Hang a 630 g radar under a horizontal 30 mm tube on the landing gear of a spraying drone. The radar's flat top lies 24 mm below the tube's axis and has two M4 threads, 25 mm before and behind that axis; its own axis is 80 mm below the tube's. Its aim must be adjustable about the tube when it is fitted, and then hold through 2 g shocks, which turn it with about 1 N m. The tube may not be drilled; its ends are still free when this part is fitted. Spray, mud and rinse water reach everything here. One goes on each machine, 300 a year.

A split ring lets the radar be aimed by turning it on the tube, and a foot below carries it. Both lie in one profile, so the part is sawn 32 mm long from a 6061-T6 extrusion, slit, drilled and anodised.

The ring has a 30.1 mm bore and 4 mm of wall. Above it, two lugs with a 5 mm slit are closed by two M4 screws, 14 mm apart along the tube. With 1.5 kN in each screw, friction resists about 0.15 × 2 × 3,000 N × 0.015 m = 13.5 N m, against the 1 N m asked.

The foot is 62 mm wide and 5 mm thick, with its face 24 mm below the tube's axis. Its two 4.5 mm holes lie outside the ring, so the screws go straight down into the radar and a key reaches them from above.

CAD program (CadQuery, mm):

```python
"""Radar clamp."""

import cadquery as cq

CLEAR = {3: 3.4, 4: 4.5, 5: 5.5, 6: 6.6, 8: 9.0, 10: 11.0, 12: 12.5}

CROSSBAR_D = 30
SLIT = 5
HANGER_FOOT, HANGER_SCREW_Y, HANGER_CLAMP_Z, HANGER_LUG, HANGER_TOP = -24, 25, 24, 8, 31
RADAR_CLAMP_W = 32


def hanger_section(width):
    """A collar with a foot for the radar."""
    right = [
        (HANGER_SCREW_Y + 6, HANGER_FOOT),
        (HANGER_SCREW_Y + 6, HANGER_FOOT + 5),
        (11, HANGER_FOOT + 5),
        (11, 0),
        (HANGER_LUG, 10),
        (HANGER_LUG, HANGER_TOP),
    ]
    left = [(-y, z) for y, z in reversed(right)]
    inner_corners = cq.selectors.BoxSelector((-1, -12, HANGER_FOOT + 4), (1, 12, HANGER_FOOT + 6))
    collar = cq.Workplane("YZ").circle(CROSSBAR_D / 2 + 4).extrude(width / 2, both=True)
    bore = cq.Workplane("YZ").circle(CROSSBAR_D / 2 + 0.05).extrude(width / 2 + 1, both=True)
    return (
        cq.Workplane("YZ")
        .polyline(right + left)
        .close()
        .extrude(width / 2, both=True)
        .edges(inner_corners)
        .fillet(1.5)
        .edges("|X and (<Y or >Y)")
        .fillet(1)
        .edges("|X and >Z")
        .fillet(3)
        .union(collar)
        .cut(bore)
    )


width = RADAR_CLAMP_W

slit = cq.Workplane("XY").box(width, SLIT, HANGER_TOP, centered=(True, True, False))

clamp_points = [(-7, HANGER_CLAMP_Z), (7, HANGER_CLAMP_Z)]
clamp_holes = cq.Workplane("XZ").pushPoints(clamp_points).circle(CLEAR[4] / 2).extrude(HANGER_LUG + 1)
clamp_threads = cq.Workplane("XZ").pushPoints(clamp_points).circle(4 / 2).extrude(-(HANGER_LUG + 1))
foot_holes = (
    cq.Workplane("XY", origin=(0, 0, HANGER_FOOT - 1))
    .pushPoints([(0, HANGER_SCREW_Y), (0, -HANGER_SCREW_Y)])
    .circle(CLEAR[4] / 2)
    .extrude(7 + 1)
)

hanger = hanger_section(width).cut(slit).cut(clamp_holes).cut(clamp_threads).cut(foot_holes)

result = hanger
```
